- Three leads leave a rover's deck through a tube and go on to a moving arm. This piece holds them at the tube's mouth, so that the arm's pull doesn't reach the plugs below.
- Leads: 6, 5 and 4 mm in diameter, with plugs already on both ends.
- Tube: 17 mm bore, with a groove 18.4 mm in diameter and 3 mm wide near its end.
- The leads flex at the mouth whenever the arm moves and must not chafe.
- Outdoors in dry weather, with sun and dust.
- One a year; no tooling.

Plugs won't pass through a hole that grips the lead, so every hole has to open sideways. I cut a disc from 3 mm EPDM sheet, which stands sun and is soft enough to fold into the groove. A laser needs no tool for a single piece.

- The disc is 18.4 mm across and fills the groove. It stands 0.7 mm behind the bore's edge all round, which keeps it in.
- The holes are 5.4, 4.4 and 3.4 mm, each 0.6 mm under its lead, so the rubber grips.
- A 0.8 mm slit runs from each hole to the rim. The lead is laid in, and the groove then keeps the slit from opening.
- The holes sit in a triangle, with at least 2 mm of rubber between them and nearly 3 mm to the rim.

The part in build123d (millimetres):

```python
"""Spout bush. Grips the arm's three leads, each of which is laid in through a slit."""

import math
from build123d import *

SPOUT_LEADS = {"shoulder": (6, (0, 3.6)), "elbow": (5, (-2.8, -2.9)), "wrist": (4, (3.2, -2.9))}  # diameter and place
SPOUT_BUSH = (18.4, 3, 43)  # outside, thickness, place along the spout
SQUEEZE = 0.6  # by which each hole is narrower than its lead
CUT = Mode.SUBTRACT

outside, thickness, _ = SPOUT_BUSH
with BuildPart() as bush:
    with BuildSketch():
        Circle(outside / 2)
        for d, (x, y) in SPOUT_LEADS.values():
            with Locations((x, y)):
                Circle((d - SQUEEZE) / 2, mode=CUT)
                Rectangle(outside, 0.8, rotation=math.degrees(math.atan2(y, x)), align=(Align.MIN, Align.CENTER), mode=CUT)
    extrude(amount=thickness)

result = bush.part
```
